- Two cable trunks enter and leave a robot's hollow cast arm through windows. This part protects them from the cast edge and closes most of the window.
- Window: 48 mm wide and 88 mm long with fully round ends, as cast, in a wall at least 12 mm thick.
- From the window's centre, one trunk of 14 mm lies 8.5 mm to one side and one of 11 mm lies 8.5 mm to the other.
- Both cross the wall up to 40° from square, leaning along the window's length. Clamps nearby hold them still.
- The trunks are already in place, plugs fitted, when this part goes on.
- Oil mist, dust, 0 to 45 °C.
- Two per robot, 600 a year.

A cast window varies, so the part must be soft and oversize. I cut it from 10 mm NBR sheet, which resists oil, at 51 × 91 mm. That is 1.5 mm over the window all round, so it holds itself by being squeezed in, and it stays within the wall's thickness.

Round holes would pinch trunks that lean. Over 10 mm a 40° lean shifts the cable by 8 mm, and the 14 mm trunk itself measures 18 mm along the slant, so it needs about 27 mm. Its slot is 38 mm long and the other 35 mm, which leaves room for the trunks to settle. Between the slots 4.5 mm of rubber remains.

A 1 mm slit runs from each slot to the edge, so the trunks slip in sideways with their plugs on. The window then presses the slits shut. A water jet cuts these narrow slits without a die; a laser would char rubber this thick, and burning NBR gives off hydrogen cyanide.

The part in FreeCAD (millimetres):

```python
"""Arm grommet."""

import FreeCAD as App
import Part
from FreeCAD import Vector


def hull(u, half, radius):
    """The face inside a band round two equal circles at (u, -half) and (u, half)."""
    a, b = Vector(u + radius, -half, 0), Vector(u + radius, half, 0)
    c, d = Vector(u - radius, half, 0), Vector(u - radius, -half, 0)
    edges = [
        Part.LineSegment(a, b).toShape(),
        Part.Arc(b, Vector(u, half + radius, 0), c).toShape(),
        Part.LineSegment(c, d).toShape(),
        Part.Arc(d, Vector(u, -half - radius, 0), a).toShape(),
    ]
    return Part.Face(Part.Wire(edges))


def oblong(u0, u1, v0, v1):
    return Part.makePlane(u1 - u0, v1 - v0, Vector(u0, v0, 0))


ARM_WINDOWS = [(-64, 215, 255), (-60, 525, 565)]  # the arm's two cable windows: x, and z of the centres of their two round ends
ARM_WINDOW_R = 24
GROMMET_H = 10
TRUNK_D, TRUNK_PITCH = (14, 11), 17  # the power and the signal trunk


def grommet_outline():
    """It is pressed into a window of the arm; each trunk lies aslant in a slot, which it enters by a slit."""
    half = (ARM_WINDOWS[0][2] - ARM_WINDOWS[0][1]) / 2
    slots = [hull(way * TRUNK_PITCH / 2, 12, d / 2) for way, d in zip((-1, 1), TRUNK_D)]
    slits = [oblong(TRUNK_PITCH / 2, 30, -0.5, 0.5), oblong(-30, -TRUNK_PITCH / 2, -0.5, 0.5)]
    outline = hull(0, half, ARM_WINDOW_R + 1.5)
    for opening in slots + slits:
        outline = outline.cut(opening)
    return outline.Faces[0]


face = grommet_outline()
thickness = GROMMET_H

result = face.extrude(Vector(0, 0, thickness))
Part.show(result)
```
